Each side of a toy insect's head has a round socket 21.0 mm across, with a 5.25 mm radius where its side meets the flat floor, and a smooth peg 3.6 mm in diameter and 3.6 mm high at its centre. A holder is needed that a child pushes onto the peg and that carries a bought self-adhesive googly eye, 18 mm across and 2 mm thick, with its back about 5.6 mm above the socket's floor. It should fill the socket neatly, shield the edge of the eye's thin film from being picked off, and stay put on a windowsill at 60 °C; 200,000 a year.

A thin bowl does this with little plastic. It is ABS, injection moulded, with a 1.2 mm floor and a rim about 0.8 mm thick at its edge.

The outside follows the socket: a flat 9.3 mm across, then a curve out to 20.6 mm, which leaves at least 0.2 mm all round. The widest line is 5.6 mm up, level with the eye's back. Above it the rim draws in slightly to 20.0 mm, so the mould parts there without an undercut.

The eye sits in a pocket 18.2 mm across and 2.2 mm deep. The rim stands 0.2 mm above the lens and covers the film's edge. A solid back would sink as it cools, so a cross of 1 mm ribs and the central boss carry the eye instead.

The boss clears the peg by 0.15 mm on the diameter. Over its first 3 mm, six ribs 0.2 mm wide crush by 0.1 mm on the diameter, which a child can push home without cracking the boss.

CAD program (FreeCAD, mm):

```python
"""Eye cup. Its axis is z, which points out of the socket; the socket's floor is at z = 5."""

import math
import FreeCAD as App
import Part
from FreeCAD import Vector

DRAFT = 1.0
LEAST_DRAFT = 0.6
CRUSH, CRUSH_ROOM = 0.1, 0.15  # a smooth pin is held by crush ribs: their bite and the room between them, on the diameter
CRUSH_RIB_W = 0.2
LEAD_IN = 0.3
WALL = 1.2
EYE_SEAT_Z = 5.0
PEG_D = 3.6
RIB = 1.0
CUP_D, CUP_FLAT_D, CUP_RIM_Z, CUP_RIM_D = 20.6, 9.3, 12.8, 20.0
CUP_WIDEST_Z, PEG_GRIP_L = 10.6, 3
GOOGLY_D = 18
GOOGLY_Z = 10.6


def lean(height, angle=DRAFT):
    """How far a drafted wall moves over a height."""
    return abs(height) * math.tan(math.radians(angle))


def polyline(*points):
    """A polyline through (radius, z) points."""
    return Part.makePolygon([Vector(r, 0, z) for r, z in points])


def tangent_arc(start, end, tangent):
    """An arc of less than a half turn between (radius, z) points, with its tangent at the start."""
    start, end, tangent = [Vector(r, 0, z) for r, z in (start, end, tangent)]
    chord = end - start
    normal = tangent.cross(Vector(0, 1, 0)).normalize()
    centre = start + normal * (chord.dot(chord) / (2 * chord.dot(normal)))
    outward = ((start + end) * 0.5 - centre).normalize()
    middle = centre + outward * (start - centre).Length
    return Part.Arc(start, middle, end).toShape()


def turned(profile):
    """A solid of revolution about the z axis, from (radius, z) points."""
    face = Part.Face(polyline(*profile, profile[0]))
    return face.revolve(Vector(0, 0, 0), Vector(0, 0, 1), 360)


def post(d, tip, root, angle=DRAFT):
    """A drafted boss or core pin, d across at its tip."""
    return turned([(0, tip), (d / 2, tip), (d / 2 + lean(root - tip, angle), root), (0, root)])


def drafted_bar(length, width, top, bottom, angle):
    """A bar that widens on all sides from top to bottom."""
    wires = []
    for z, grow in ((bottom, lean(top - bottom, angle)), (top, 0)):
        x, y = length / 2 + grow, width / 2 + grow
        wires.append(Part.makePolygon([Vector(-x, -y, z), Vector(x, -y, z), Vector(x, y, z), Vector(-x, y, z), Vector(-x, -y, z)]))
    return Part.makeLoft(wires, True, True)


def ribbed_bore(d, start, end, lead=LEAD_IN, ribs=6, width=CRUSH_RIB_W):
    """A hole that clears a pin of diameter d, with crush ribs that bite into it; its lead-in runs on up the ribs."""
    r, length = (d + CRUSH_ROOM) / 2, end - start
    base = Vector(0, 0, start)
    hole = Part.makeCylinder(r, length, base)
    for i in range(ribs):
        rib = Part.makeBox(d, width, length, Vector(0, -width / 2, start))
        hole = hole.cut(rib.rotated(Vector(0, 0, 0), Vector(0, 0, 1), i * 360 / ribs))
    hole = hole.rotated(Vector(0, 0, 0), Vector(0, 0, 1), 90)
    core = Part.makeCylinder((d - CRUSH) / 2, length, base)
    lead_in = Part.makeCone(r + lead, r - CRUSH_ROOM, lead + CRUSH_ROOM, base)
    return hole.fuse(core).removeSplitter().fuse(lead_in).removeSplitter()


widest, flat, pocket = CUP_D / 2, CUP_FLAT_D / 2, GOOGLY_D / 2 + 0.1
edges = [
    *polyline((0, EYE_SEAT_Z), (flat, EYE_SEAT_Z)).Edges,
    tangent_arc((flat, EYE_SEAT_Z), (widest, CUP_WIDEST_Z), (1, 0)),
    tangent_arc((widest, CUP_WIDEST_Z), (CUP_RIM_D / 2, CUP_RIM_Z), (-0.03, 1)),
    *polyline((CUP_RIM_D / 2, CUP_RIM_Z), (pocket + 0.1, CUP_RIM_Z), (pocket, GOOGLY_Z), (pocket - 0.5, GOOGLY_Z)).Edges,
    tangent_arc((flat, EYE_SEAT_Z + WALL), (pocket - 0.5, GOOGLY_Z), (1, 0)),
    *polyline((flat, EYE_SEAT_Z + WALL), (0, EYE_SEAT_Z + WALL), (0, EYE_SEAT_Z)).Edges,
]
profile = Part.Face(Part.Wire(edges))
cup = profile.revolve(Vector(0, 0, 0), Vector(0, 0, 1), 360)
cup = cup.fuse(post(PEG_D + CRUSH_ROOM + 2 * RIB, GOOGLY_Z, EYE_SEAT_Z + WALL / 2)).removeSplitter()

# a cross of ribs carries the eye
web = drafted_bar(CUP_D, RIB, GOOGLY_Z, EYE_SEAT_Z, LEAST_DRAFT)
web = web.fuse(drafted_bar(RIB, CUP_D, GOOGLY_Z, EYE_SEAT_Z, LEAST_DRAFT)).removeSplitter()
web = web.common(turned([(0, EYE_SEAT_Z + 0.5), (flat + 1.5, EYE_SEAT_Z + 0.7), (pocket - 0.3, GOOGLY_Z - 2.6), (pocket + 0.4, GOOGLY_Z), (0, GOOGLY_Z)]))
cup = cup.fuse(web).removeSplitter()

cup = cup.cut(ribbed_bore(PEG_D, EYE_SEAT_Z, EYE_SEAT_Z + PEG_GRIP_L))
cup = cup.cut(post(PEG_D + CRUSH_ROOM, EYE_SEAT_Z + PEG_GRIP_L, GOOGLY_Z))

result = cup.removeSplitter()
Part.show(result)
```
